A light flap beside a bus ramp turns on a continuous hinge, and this part backs up the hinge's fixed leaf while giving the flap's two closing springs something to push on. With the pin axis as datum, the leaf is 516 mm long, reaches 16 mm out, and has its upper face 1.5 mm below the axis; the knuckles have a 3 mm radius, and M5 button screws with 9.5 mm heads pass through the leaf 10 mm out, at the middle and 125.5 and 251 mm either way. Each spring leg presses with up to about 6 N, its wire touching 13 mm out and level with the axis, 136 mm from the middle on one side and 166 on the other; the place is wet and salty, and 1600 are needed a year.

The spring legs must land level with the pin axis, and the leaf lies 1.5 mm lower, so a strip of 1.5 mm sheet fills the difference exactly. I cut it flat from 304 stainless, which stands the salt and needs no coating under the screw heads.

It runs the full 516 mm of the leaf. The thin leaf is therefore stiffened along its length, though it is clamped only close around the five heads, 125.5 mm apart.

The strip is 11 mm wide, from 4.5 to 15.5 mm out. That keeps it 1.5 mm clear of the knuckles and just inside the leaf's edge, while the 9.5 mm heads still sit wholly on it. The spring wires touch at 13 mm, inside its outer edge. Five 5.5 mm holes clear the M5 screws.

CAD program (CadQuery, mm):

```python
"""Doubler. x runs out from the hinge pin's axis, y along it from the middle; z = 0 is the middle of the strip's thickness, 0.75 mm below the axis."""

import cadquery as cq

CLEAR = {4: 4.5, 5: 5.5, 6: 6.6}
FLAP_L = 516
FLAP_LEAF = 1.5
FLAP_SCREWS = [(10, i * 125.5) for i in range(-2, 3)]

thickness = FLAP_LEAF
holes = FLAP_SCREWS
hole = CLEAR[5]

result = (
    cq.Workplane("XY")
    .center((4.5 + 15.5) / 2, 0)
    .rect(15.5 - 4.5, FLAP_L)
    .extrude(thickness / 2, both=True)
    .cut(
        cq.Workplane("XY")
        .pushPoints(holes)
        .circle(hole / 2)
        .extrude(thickness, both=True)
    )
)
```
